A clockwork toy is kept slow by two loose brass half-rings that a shaft flings outward at 1,200 rpm, and this part is the fixed surface on which they rub, dry. Measured from the inner face of the 0.4 mm frame plate that carries it, the half-rings lie at 0.2 to 2.2 mm with an outer radius of 4.95 mm and should slide out by no more than 0.3 mm; a pinion 4.3 mm across begins on the same shaft at 2.9 mm, and a wheel passes at 3.5 mm, its shaft 7.6 mm away. The part goes on after the shaft, over the pinion, and takes a drag of about 0.06 N mm; 50,000 a year.

The load is tiny, so roundness and room decide the shape. A cup drawn from 0.2 mm steel gives a smooth, seamless track. It is 10.6 mm across, so its inner radius is 5.1 mm and the half-rings slide out by 0.15 mm before they rub.

Its open side faces the frame plate, which covers nearly all of it and keeps the loose half-rings in. At 2.6 mm high it leaves them 0.2 mm at the top, and stays 0.3 mm below the pinion and 0.9 mm below the passing wheel. A hole of 4.8 mm lets the pinion through when the cup is put on.

Two tabs, 2 mm wide, go through the plate and are folded over, which is ample against a drag of 0.06 N mm. The cup is drawn in three stages, trimmed and pierced, then zinc plated, and gets no oil.

The model, in CadQuery:

```python
"""Governor cup."""

import cadquery as cq

TIN = 0.2  # the cup's steel sheet
PLATE = 0.4  # the frame plate, which the tabs pass through
TAB_FOOT = 1.5
CUP_D, CUP_H, CUP_R, CUP_HOLE_D, CUP_TAB_W = 10.6, 2.6, 0.6, 4.8, 2


def tab(root, through, width, foot=TAB_FOOT, t=TIN):
    """A tab that passes through so much metal and is folded flat behind it."""
    lap = 0.15
    inner, outer = t / 2, 3 * t / 2  # radii of the fold
    return (
        cq.Workplane("XZ")
        .moveTo(root + t / 2, lap)
        .lineTo(root + t / 2, -through - t + outer)
        .tangentArcPoint((-outer, -outer))
        .lineTo(root - foot, -through - t)
        .lineTo(root - foot, -through)
        .lineTo(root - t / 2 - inner, -through)
        .tangentArcPoint((inner, inner))
        .lineTo(root - t / 2, lap)
        .close()
        .extrude(width / 2, both=True)
    )


def cup_form(inset):
    return (
        cq.Workplane("XY")
        .circle(CUP_D / 2 - inset)
        .extrude(CUP_H - inset)
        .faces(">Z")
        .edges()
        .fillet(CUP_R - inset)
    )


cup_tab = tab(CUP_D / 2 - 0.7 * TIN, PLATE, CUP_TAB_W)

cup = (
    cup_form(0)
    .cut(cup_form(TIN))
    .cut(cq.Workplane("XY").circle(CUP_HOLE_D / 2).extrude(3 * CUP_H / 2, both=True))
    .union(cup_tab)
    .union(cup_tab.mirror("YZ"))
)

result = cup
```
